When the turbine trips, a blade swings into the water jet on a 45 mm shaft. This sleeve carries the shaft on the side where its crank sits. Measure outward along the shaft from the jet's middle.

The blade's hub ends at 112 mm and the crank begins at 314. In between, the sleeve holds two self-lubricating bushes, 45×55×40, and a 45×55×7 lip seal at each end, because sandy spray fills the casing. The bushes must line up with a third one beyond the jet.

The sleeve passes through the casing's 12 mm rear wall, which crosses the axis at 265 to 278, 22° out of square. A 12 mm stay holds it at 130 to 142. It also carries the crank's stop, a 16 mm square bar.

The deflected jet pushes the shaft with up to 310 kg/s × 45 m/s × √2 = 20 kN, half of it on this side. Yearly number: 40.

Three bushes on one shaft only run freely if their seats line up, and welding a sleeve into a slanted wall pulls it. So this is a plain piece of S235 tube, sawn to length and welded in, and its 55 mm bore is finished afterwards, in line with the bush beyond the jet. Having no shoulders, it can be bored straight through.

It is 200 mm long, which leaves 1 mm to the blade's hub and 1 mm to the crank. There is room for a seal at each end with a bush behind it. The inner bush then sits at 120 to 160 mm, under the stay, and the jet's push goes straight into that: 10000 / (76 × 12) = 11 MPa. The outer bush ends 8 mm from the crank, so the shaft hardly overhangs.

The outside is 76 mm. That leaves a 10.5 mm wall to weld to the casing, the stay and the crank's stop.

The model, in CadQuery:

```python
"""Deflector sleeve. z = 0 is its end at the blade's hub, 113 mm from the jet's middle; Z points outward."""

import cadquery as cq

DEFLECTOR_BUSH = (45, 55, 40)
SLEEVE_L = 200
SLEEVE_D = 76

bore = DEFLECTOR_BUSH[1]
outside = SLEEVE_D
wide = SLEEVE_L

ring = cq.Workplane("XY").circle(outside / 2).circle(bore / 2).extrude(wide)

result = ring
```
